- Rear side plate of a drone's leg retract. It carries one end of the leg pivot and one end of the crank shaft.
- Datum: leg pivot; x outboard, z up.
- Leg pivot: 5.96 mm sleeve at (0, 0).
- Crank shaft: 5.95 mm journal at (-31, 14), turning.
- Mounting block: two M3 screws at (-18, 30.2) and (10, 30.2).
- Spring post: M3 thread, at (7, 22). The spring pulls with up to 37 N, 8.5 mm out from the plate's outer face.
- The hub's underside lies at z = 35.
- A hard landing pushes pivot and crank shaft apart with 335 N on this plate.
- The same plate serves the right leg and, turned over, the left.
- 6,000 a year, outdoors.

Five holes in one plane call for a flat plate, and at 6,000 a year a blanking tool pays. I use 3.04 mm 6061-T6 sheet, anodised.

Landing force sets the bearing pressure: 335 N / (5.95 × 3.04) = 19 MPa at the crank shaft. Round both bearing holes I leave a rim of 5 mm. Across the hole that is 10 × 3.04 = 30 mm² of metal, loaded at 11 MPa.

The outline is a taut band round four circles: 8 mm radius at pivot and crank, 4 mm at the two upper corners. It has no inside corners and stops 0.3 mm short of the hub, so the block alone seats there.

Blanking alone would leave rough, tapered holes. Both bearing holes are therefore reamed to 6 mm, and the spring post's hole is tapped, in the same jig as the 3.4 mm screw holes. Nothing is countersunk, so the plate works either way round.

The part in build123d (millimetres):

```python
"""Rear cheek, drawn flat: x counts from the drone's middle and y, the brief's z, from the top of the hub. The leg pivot lies at (86, -76)."""

from math import acos, atan2, cos, degrees, hypot, radians, sin
from build123d import *

M3_CLEAR = 3.4
SHEET = 3.04
PLATE = 2
HUB_GAP = 37
HUB_FLOOR = -PLATE - HUB_GAP
HUB_UNDER = HUB_FLOOR - PLATE
PIVOT_D = 6
LEG_PIVOT, SERVO_AXIS = (86, -76), (55, -62)
CRANK_JOURNALS = (9, 6)
BLOCK_X = 82
BLOCK_HEIGHT = 9.525
CHEEK_SCREW_X, CHEEK_SCREW_Z = (-14, 14), HUB_UNDER - BLOCK_HEIGHT / 2
SPRING_ANCHOR = (LEG_PIVOT[0] + 7, LEG_PIVOT[1] + 22)


def polar(r, angle):
    return r * cos(radians(angle)), r * sin(radians(angle))


def band(*wheels):
    """The face inside a taut band laid anticlockwise round circles (x, y, r); r is negative in a hollow and 0 at a corner."""
    runs, edges = [], []
    for (x0, y0, r0), (x1, y1, r1) in zip(wheels, wheels[1:] + wheels[:1]):
        side = degrees(atan2(y1 - y0, x1 - x0) - acos((r0 - r1) / hypot(x1 - x0, y1 - y0)))
        runs.append((Vector(x0, y0) + Vector(polar(r0, side)), Vector(x1, y1) + Vector(polar(r1, side)), side))
    for (x, y, r), before, after in zip(wheels, runs[-1:] + runs, runs):
        if r:
            sweep = (after[2] - before[2]) % (360 if r > 0 else -360)
            edges.append(Edge.make_three_point_arc(before[1], Vector(x, y) + Vector(polar(r, before[2] + sweep / 2)), after[0]))
        edges.append(Edge.make_line(after[0], after[1]))
    return Face(Wire(edges))


def cheek(outline, tapped, journal):
    with BuildPart(mode=Mode.PRIVATE) as plate:
        extrude(outline, SHEET)
        with Locations(*[(BLOCK_X + x, CHEEK_SCREW_Z) for x in CHEEK_SCREW_X]):
            Hole(M3_CLEAR / 2)
        with Locations(LEG_PIVOT):
            Hole(PIVOT_D / 2)
        with Locations(SERVO_AXIS):
            Hole(journal / 2)
        with Locations(*tapped):
            Hole(1.5)
    return plate.part


top = HUB_UNDER - 4.3
with BuildPart() as plate:
    outline = band((BLOCK_X + CHEEK_SCREW_X[0] - 1, top, 4), (*SERVO_AXIS, 8), (*LEG_PIVOT, 8), (BLOCK_X + CHEEK_SCREW_X[1] + 1, top, 4))
    add(cheek(outline, [SPRING_ANCHOR], CRANK_JOURNALS[1]))

result = plate.part
```
